Rear end of a servo motor, holding bearing, brake, encoder carrier and connectors. z = 0 is the housing joint, plus is forward, y is up.

- Housing: bore 90; M5 threads (26.3, 42.5) and every 90°; 3 mm dowel (-13.8, 46.6), 4 out.
- Bearing 40 x 12, z = -2 to 10, fixed; 134 N radial, 300 N rearward. Retaining ring groove 42.5 x 1.85.
- Brake (84 flange, 65 body, 9 Nm) and carrier (84.06): seats z = -36; M4 on a 76 circle, brake at 45° and every 90°, carrier at 18°, 162°, 270°.
- Cover: joint z = -41; M4 (-27.7, 41.8) and every 90°, 6 deep.
- Top, y = 49.3, z = -20.5: M23 base 25.7 square, M3 on a 19.8 square, at x = -18.5; M12 x 1 socket at x = 18.5.
- Lead guide: 8.9 bush at radius 37.1, 112°; M3 at 37.5, 66°.
- Earth: M4 at (0, 38), z = -7.5.
- M8 heads pass the corners, 115 circle.
- IP54; 5,000 yearly.

I make it a die-cast A380 cup that opens to the rear. Its floor carries the bearing close to the housing, and its depth takes the brake.

The floor is 4 mm thick, with five ribs, 5 mm high, tying the bearing hub to the pilot. Pilot and bearing bore are turned together from the front, so the bearing runs true to the housing. The bore ends in a 35 mm hole, and that shoulder takes the rearward thrust. From the rear, one 84.1 mm register is milled for brake and carrier alike.

Walls are 3.5 mm at the rim, but 5.5 mm on top, where the connector threads need depth; about 5 mm is left under the milled seats. The housing screws sit in 9 mm bores reaching to z = -6, each with an O-ring seat in the joint face. One of these bores passes beside the M12 hole and leaves 2.7 mm of thread there. I accept that for a socket that is tightened lightly and locked.

CAD program (CadQuery, mm):

```python
"""Rear shield."""

import math
import cadquery as cq

WIDTH = 100.5
HALF = WIDTH / 2
SHIELD_AT = -163
SHIELD_L = 41
CAST_FLAT = 33.4  # half the width of a side, between the corner channels, where shield and cover meet
CAST_CHANNEL_R = 6.5
CAST_EDGE_R = 1.6
PITCH = 14.5  # of the grooves
GROOVE_R = 2.1
GROOVE_DEPTH = 0.9
LONG_GROOVES = [PITCH * (k - 1.5) for k in range(4)]
SIDES = (0, 90, 180, 270)
STOCK = 0.5
DRAFT = 1
CORE_DRAFT = 1.6
SHORT_DRAFT = 4
WALL = 3.5
TOP_WALL = 5.5
CAST_R = 1
ROOM_R = 1.9
FLOOR_R = 0.8
SMALL_R = 0.6
DIAGONAL_WALL_AT = 46.2
RIB_T = 3
LEAD = 0.5  # lead-in chamfers
COVER_SCREW = (-27.7, 41.8)
SHIELD_SCREW = (26.3, 42.5)
CLEAR = {3: 3.4, 4: 4.5, 5: 5.5}
THREAD_PITCH = {3: 0.5, 4: 0.7, 5: 0.8, 6: 1}
REAR_DOWEL = (-13.8, 46.6)
DOWEL_L = 10
DOWEL_IN = 6  # its depth in the housing
DOWEL_OUT = DOWEL_L - DOWEL_IN + 0.5
DOWEL_CLEAR = 3.3  # in the shield, which its pilot centres
STATOR_BORE = 90
SPIGOT_PLAY = 0.06
PILOT_L = 7
PILOT_WALL = 3.5
SEAL_GROOVE = (2.15, 1.2)  # width, depth
SEAL_AT = 3.2  # from the joint face to the groove's middle
REAR_BEARING = (17, 40, 12, 24.4)
REAR_BEARING_AT = -165
BOND_PLAY = 0.02  # the rear outer ring is bonded against its shoulder
BORE_RING = (42.5, 1.75, 1.85)  # DIN 472 40: groove diameter, thickness, groove width
PLATE_T = 4
REAR_HUB = (46, 13.5)  # diameter, height
HUB_HOLE = 35
HUB_RIBS = (0, 79, 180, 247, 293)
HUB_RIB_H = 5
SCREW_SEAT = -6
SCREW_BORE = 9
SCREW_SEAL_SEAT = (7.6, 0.8)
SPOT_D = 10
BOSS_R = 5.7
SHIELD_BOSS_R = 3.8
BRAKE_PCD = 76
BRAKE_BOSS_R = 4.3
BRAKE_RIB = 4
BRAKE_TAP = 9
CARRIER_ANGLES = (18, 162, 270)  # three more such bosses carry the encoder
COVER_TAP = 7.2
CORED_LEAD = 7.5
EARTH = (0, 38)
EARTH_SEAT = -7.5
EARTH_BOSS_R = 4.6
DUCT = (37.1, 112)  # radius, angle
DUCT_HOLE = 9
GUIDE_SCREW = (37.5, 66)  # radius, angle
GUIDE_BOSS = (3.2, 2)  # radius, height
BRAKE_BACK = -203
BRAKE_FLANGE = (84, 4)
REGISTER_PLAY = 0.1
REGISTER_D = BRAKE_FLANGE[0] + REGISTER_PLAY
SOCKETS_AT = SHIELD_AT - SHIELD_L / 2
SIGNAL_X = 18.5
POWER_X = -SIGNAL_X
SOCKET_SEAT = 49.3
POWER_BASE = (25.7, 3.4)
POWER_SCREWS = 19.8
POWER_TAP = 5.4  # blind, as the screws stand outside the seal
POWER_RIB = (44.9, 6.2)  # under the inner two screws: height and diameter
POWER_HOLE = 18
SOCKET_HOLE_DEPTH = 15
POWER_PAD = POWER_BASE[0] + 1.3
SIGNAL_PAD = 18
SIGNAL_THREAD = (12, 1)  # M12 x 1


def turned_by(point, degrees):
    a = math.radians(degrees)
    return (point[0] * math.cos(a) - point[1] * math.sin(a), point[0] * math.sin(a) + point[1] * math.cos(a))


def polar(radius, degrees):
    return turned_by((radius, 0), degrees)


def pinwheel(point):
    return [turned_by(point, a) for a in SIDES]


def slope(degrees):
    return math.tan(math.radians(degrees))


BRAKE_SCREWS = pinwheel(polar(BRAKE_PCD / 2, 45))
CARRIER_SCREWS = [polar(BRAKE_PCD / 2, a) for a in CARRIER_ANGLES]
POWER_HOLES = pinwheel((POWER_SCREWS / 2, POWER_SCREWS / 2))
BRAKE_SEAT = BRAKE_BACK + BRAKE_FLANGE[1] - SHIELD_AT
SOCKETS_Z = SOCKETS_AT - SHIELD_AT
TOP = cq.Plane(origin=(0, SOCKET_SEAT, SOCKETS_Z), xDir=(1, 0, 0), normal=(0, 1, 0))


def half_section(points):
    """Half of a round piece, from (diameter, z) corners."""
    return cq.Workplane("XZ").polyline([(d / 2, z) for d, z in points]).close()


def round_piece(points):
    return half_section(points).revolve(360, (0, 0, 0), (0, 1, 0))


def placed(piece, places):
    """Copies of a piece at points or locations."""
    return cq.Workplane("XY").pushPoints(places).eachpoint(lambda loc: piece.val().moved(loc))


def rounded_outline(workplane, corners):
    """A closed outline from (x, y, radius) corners."""
    outline = workplane
    for i, (x, y, radius) in enumerate(corners):
        corner = cq.Vector(x, y)
        back = (cq.Vector(*corners[i - 1][:2]) - corner).normalized()
        ahead = (cq.Vector(*corners[(i + 1) % len(corners)][:2]) - corner).normalized()
        half_angle = back.getAngle(ahead) / 2
        reach = radius / math.tan(half_angle)
        start, end = corner + back * reach, corner + ahead * reach
        outline = outline.lineTo(start.x, start.y) if i else outline.moveTo(start.x, start.y)
        if radius:
            middle = corner + (back + ahead).normalized() * (radius / math.sin(half_angle) - radius)
            outline = outline.threePointArc((middle.x, middle.y), (end.x, end.y))
    return outline.close()


def inset(corners, by):
    """Counterclockwise corners moved inward, their arcs about the same centres."""
    moved = []
    for i, (x, y, radius) in enumerate(corners):
        corner = cq.Vector(x, y)
        u = (corner - cq.Vector(*corners[i - 1][:2])).normalized()
        v = (cq.Vector(*corners[(i + 1) % len(corners)][:2]) - corner).normalized()
        k = by / (1 + u.dot(v))
        turn = u.x * v.y - u.y * v.x
        moved.append((x - (u.y + v.y) * k, y + (u.x + v.x) * k, radius - math.copysign(by, turn)))
    return moved


def cross_corners(half, flat, edge_r, channel_r):
    """The body's section: a square with a channel along each corner."""
    quarter = [((half, flat), edge_r), ((flat, flat), channel_r), ((flat, half), edge_r)]
    return [(*turned_by(p, a), r) for a in SIDES for p, r in quarter]


def room_corners(top_wall, rib, boss, tied=()):
    """The inside of shield and cover at their rims, round the bosses of the cover screws, a centring rib on each diagonal, and one toward each place in tied."""
    flat, root, tip = CAST_FLAT - WALL, DIAGONAL_WALL_AT, BRAKE_FLANGE[0] / 2 - STOCK
    across, boss_x, boss_y = root * math.sqrt(2), COVER_SCREW[0] + boss, COVER_SCREW[1] - BOSS_R
    rib_corners = [(turned_by((r, side * rib / 2), 45), radius) for r, side, radius in ((root, -1, ROOM_R), (tip, -1, CAST_R), (tip, 1, CAST_R))]
    corners = []
    for a in SIDES:
        rim = HALF - (top_wall if a == 0 else WALL)
        ties = [(x, math.sqrt(tip**2 - x**2)) for x, y in (turned_by(at, -a) for at in tied) if y > flat]
        tie_corners = [((x + side * RIB_T / 2, y), radius) for x, end in ties for side, y, radius in ((1, rim, ROOM_R), (1, end, CAST_R), (-1, end, CAST_R), (-1, rim, ROOM_R))]
        quarter = [((boss_y, across - boss_y), ROOM_R), *rib_corners, ((flat, flat + rib / math.sqrt(2)), ROOM_R), ((flat, rim), ROOM_R), *tie_corners, ((boss_x, rim), ROOM_R), ((boss_x, boss_y), boss - 0.8)]
        corners += [(*turned_by(p, a), r) for p, r in quarter]
    return corners


def drafted(corners, start, end, angle):
    """A prism that narrows from its outline at z = start to z = end."""
    wide = rounded_outline(cq.Workplane("XY", origin=(0, 0, start)), corners)
    narrow = rounded_outline(cq.Workplane("XY", origin=(0, 0, end)), inset(corners, abs(end - start) * slope(angle)))
    return cq.Workplane(obj=cq.Solid.makeLoft([wide.val(), narrow.val()], True))


def hub_sectors(outer, inner, z, by):
    """The outlines between the hub's ribs, moved inward."""
    ribs = [cq.Location((0, 0, 0), (0, 0, 1), a) * cq.Location((HALF / 2, 0, 0)) for a in HUB_RIBS]
    sectors = (
        cq.Sketch()
        .circle(outer - by)
        .circle(inner + by, mode="s")
        .push(ribs)
        .rect(HALF, RIB_T + 2 * by, mode="s")
        .reset()
        .vertices()
        .fillet(ROOM_R - by)
        .reset()
    )
    faces = sorted(sectors.faces().vals(), key=lambda f: math.atan2(f.Center().y, f.Center().x))
    return [f.outerWire().moved(cq.Location((0, 0, z))) for f in faces]


def cone(d, start, end, angle):
    """A cast boss or core pin, d across at its tip (z = start), which widens toward z = end."""
    return round_piece([(0, start), (d, start), (d + 2 * abs(end - start) * slope(angle), end), (0, end)])


def boss_on_floor(radius, tip, floor, angle):
    """A cast boss that points to -z, with a fillet round its foot."""
    foot = radius + (floor - tip) * slope(angle)
    corners = [(0, tip, 0), (radius, tip, 0), (foot, floor, SMALL_R), (foot + 1, floor, 0), (foot + 1, floor + 1, 0), (0, floor + 1, 0)]
    return rounded_outline(cq.Workplane("XZ"), corners).revolve(360, (0, 0, 0), (0, 1, 0))


def disc(d, z, *at):
    return cq.Workplane("XY", origin=(0, 0, z)).pushPoints(at or [(0, 0)]).circle(d / 2)


def tap_drill_depth(size, depth):
    return depth + 1.6 * THREAD_PITCH[size]


def tapped_hole(size, depth):
    """A blind thread below z = 0, with the tap drill's run-on and point."""
    core, deep = size - THREAD_PITCH[size], tap_drill_depth(size, depth)
    return round_piece([(0, 0), (size, 0), (size, -depth), (core, -depth), (core, -deep), (0, -deep - core / 2 * slope(20))])


def drilled_hole(d, depth):
    return round_piece([(0, 0), (d, 0), (d, -depth), (0, -depth - d / 2 * slope(20))])


def groove(start, length, lean):
    """A groove on the top side, from z = start along the drafted face."""
    place = cq.Location((0, HALF + GROOVE_R - GROOVE_DEPTH, start), (1, 0, 0), lean)
    return placed(cq.Workplane("XY").circle(GROOVE_R).extrude(length), [place])


def pilot_profile(bore, face, way):
    """A spigot with its O-ring groove, from the joint face to the tip."""
    d, (width, depth) = bore - SPIGOT_PLAY, SEAL_GROOVE
    steps = [(d, 0), (d, SEAL_AT - width / 2), (bore - 2 * depth, SEAL_AT - width / 2), (bore - 2 * depth, SEAL_AT + width / 2), (d, SEAL_AT + width / 2), (d, PILOT_L - LEAD), (d - 2 * LEAD, PILOT_L)]
    return [(d, face + way * z) for d, z in steps]


DOWEL_SOCKET = drilled_hole(DOWEL_CLEAR, DOWEL_OUT)
SHIELD_PARTING = -SHIELD_L - STOCK
SHIELD_FLOOR = STOCK - PLATE_T
BEARING_FLOOR = REAR_BEARING_AT - SHIELD_AT
RING_GROOVE_AT = BEARING_FLOOR + REAR_BEARING[2]
SHIELD_FRONT_CUT = pilot_profile(STATOR_BORE, 0, 1)
REAR_BORE = REAR_BEARING[1] + BOND_PLAY
SHIELD_BORE = [(REAR_BORE + 2 * LEAD, REAR_HUB[1]), (REAR_BORE, REAR_HUB[1] - LEAD), (REAR_BORE, BEARING_FLOOR), (HUB_HOLE, BEARING_FLOOR), (HUB_HOLE, SHIELD_FLOOR - 2)]
INNER_SCREWS = BRAKE_SCREWS + CARRIER_SCREWS
SHIELD_PINS = [(at, 4.4, BRAKE_SEAT + BRAKE_TAP + 3.5) for at in INNER_SCREWS] + [(turned_by((COVER_SCREW[0] - 0.4, COVER_SCREW[1] + 1), a), 4 if a else 5.4, COVER_TAP + 3.5 - SHIELD_L if a else -7) for a in SIDES]


def power_core():
    """A side core forms the hole for the power leads, and takes the mass out of the boss beside it."""
    core = cone(POWER_HOLE - 4 * STOCK, STOCK - SOCKET_HOLE_DEPTH, HALF, CORE_DRAFT)
    return placed(core, [TOP.location * cq.Location((POWER_X, 0, 0))])


def shield_casting():
    """A cup that opens to the rear."""
    rim, pilot, tip, hub = SHIELD_PARTING, STATOR_BORE + 2 * STOCK, PILOT_L + STOCK, REAR_HUB[1] + STOCK
    flute, seat, boss_top = groove(rim, SHIELD_L + 5, DRAFT), REAR_BEARING[1] - 2 * STOCK, BRAKE_SEAT - STOCK
    brake_boss = boss_on_floor(BRAKE_BOSS_R, boss_top, SHIELD_FLOOR, CORE_DRAFT)
    screw_pad = cone(SCREW_BORE + 3, SCREW_SEAT - STOCK, 0, 2 * SHORT_DRAFT)
    earth_boss = boss_on_floor(EARTH_BOSS_R, EARTH_SEAT - STOCK, SHIELD_FLOOR, SHORT_DRAFT)
    guide_boss = boss_on_floor(GUIDE_BOSS[0], -STOCK - GUIDE_BOSS[1], -STOCK, SHORT_DRAFT)
    power_rib = cone(POWER_RIB[1], rim - 1, 0, CORE_DRAFT)
    rib_top = STOCK + HUB_RIB_H
    room = (
        drafted(room_corners(TOP_WALL, BRAKE_RIB, SHIELD_BOSS_R, CARRIER_SCREWS), rim, SHIELD_FLOOR, CORE_DRAFT)
        .faces(">Z")
        .edges()
        .fillet(FLOOR_R)
        .cut(placed(brake_boss, INNER_SCREWS))
        .cut(placed(screw_pad, pinwheel(SHIELD_SCREW)))
        .cut(placed(earth_boss, [EARTH]))
        .cut(placed(power_rib, [(POWER_X + POWER_SCREWS / 2, POWER_RIB[0])]))
    )
    flutes = [cq.Location((0, 0, 0), (0, 0, 1), a) * cq.Location((x, 0, 0)) for a in SIDES[1:] for x in LONG_GROOVES]
    body = drafted(cross_corners(HALF, CAST_FLAT, CAST_EDGE_R, CAST_CHANNEL_R), rim, STOCK, DRAFT)
    body = body.cut(placed(flute, flutes)).cut(room)
    # pilot and bearing hub, with ribs between them
    body = body.union(round_piece([(0, STOCK), (pilot + 0.4, STOCK), (pilot - 0.2, tip), (pilot - 2 * PILOT_WALL + 0.5, tip), (pilot - 2 * PILOT_WALL + 0.2, rib_top), (REAR_HUB[0] + 0.6, rib_top), (REAR_HUB[0], hub), (0, hub)]))
    outer, inner = pilot / 2 - PILOT_WALL + 0.1, REAR_HUB[0] / 2 + 0.3
    mouths = hub_sectors(outer, inner, rib_top, 0)
    floors = hub_sectors(outer, inner, STOCK, HUB_RIB_H * slope(SHORT_DRAFT))
    for mouth, floor in zip(mouths, floors):
        pocket = cq.Workplane(obj=cq.Solid.makeLoft([mouth, floor], True))
        body = body.cut(pocket.faces("<Z").edges().fillet(CAST_R))
    body = body.union(placed(guide_boss, [cq.Location((*polar(*GUIDE_SCREW), 0), (1, 0, 0), 180)]))
    body = body.cut(round_piece([(0, hub), (seat + 0.5, hub), (seat - 1, BEARING_FLOOR + STOCK), (HUB_HOLE - 0.8, BEARING_FLOOR + STOCK), (HUB_HOLE - 1.4, SHIELD_FLOOR), (0, SHIELD_FLOOR)]))
    for at, d, tip_at in SHIELD_PINS:
        body = body.cut(placed(cone(d, tip_at, STOCK + 2, 2), [at]))
    for points, top in ((pinwheel(COVER_SCREW), rim), (INNER_SCREWS, boss_top)):
        body = body.cut(placed(cone(2.4, top + CORED_LEAD, top - 1, 2.5), points))
    return body.cut(power_core())


far, (ring_d, _, ring_w) = 1.5 * WIDTH, BORE_RING
cover_thread, brake_thread, socket_thread = tapped_hole(4, COVER_TAP), tapped_hole(4, BRAKE_TAP), tapped_hole(3, POWER_TAP)
shield_screws = pinwheel(SHIELD_SCREW)

part = shield_casting()
# pilot, bearing seat and retaining ring's groove
part = part.cut(round_piece([(far, 0), *SHIELD_FRONT_CUT, (REAR_HUB[0] + 10, PILOT_L), (REAR_HUB[0] + 10, REAR_HUB[1]), *SHIELD_BORE, (0, SHIELD_BORE[-1][1]), (0, 20), (far, 20)]))
part = part.cut(disc(ring_d, RING_GROOVE_AT).extrude(ring_w))
# rim, and the register of brake and encoder carrier
part = part.cut(disc(far, -SHIELD_L).extrude(-2))
part = part.cut(disc(REGISTER_D, BRAKE_SEAT).extrude(-10))
part = part.cut(disc(SCREW_BORE, SCREW_SEAT, *shield_screws).extrude(-SHIELD_L))
part = part.cut(disc(CLEAR[5], 0, *shield_screws).extrude(SCREW_SEAT))
part = part.cut(disc(SCREW_SEAL_SEAT[0], 0, *shield_screws).extrude(-SCREW_SEAL_SEAT[1]))
part = part.cut(disc(SPOT_D, EARTH_SEAT, EARTH).extrude(-1))
part = part.cut(disc(4, 1, EARTH).extrude(EARTH_SEAT - 1))
part = part.cut(disc(DUCT_HOLE, SHIELD_FLOOR, polar(*DUCT)).extrude(PLATE_T + 2))
part = part.cut(disc(3, SHIELD_FLOOR, polar(*GUIDE_SCREW)).extrude(PLATE_T + GUIDE_BOSS[1]))
part = part.cut(placed(cover_thread, [cq.Location((*at, -SHIELD_L), (1, 0, 0), 180) for at in pinwheel(COVER_SCREW)]))
part = part.cut(placed(brake_thread, [cq.Location((*at, BRAKE_SEAT), (1, 0, 0), 180) for at in INNER_SCREWS]))
part = part.cut(placed(DOWEL_SOCKET, [REAR_DOWEL]))
# seats and holes of the connectors
part = part.cut(cq.Workplane(TOP).center(POWER_X, 0).rect(POWER_PAD, POWER_PAD).extrude(2).edges("|Y").fillet(3))
part = part.cut(cq.Workplane(TOP).center(SIGNAL_X, 0).circle(SIGNAL_PAD / 2).extrude(2))
part = part.cut(cq.Workplane(TOP).center(POWER_X, 0).circle(POWER_HOLE / 2).extrude(-SOCKET_HOLE_DEPTH))
part = part.cut(cq.Workplane(TOP).center(SIGNAL_X, 0).circle(SIGNAL_THREAD[0] / 2).extrude(-SOCKET_HOLE_DEPTH))
part = part.cut(placed(socket_thread, [TOP.location * cq.Location((POWER_X + x, y, 0)) for x, y in POWER_HOLES]))

result = part
```
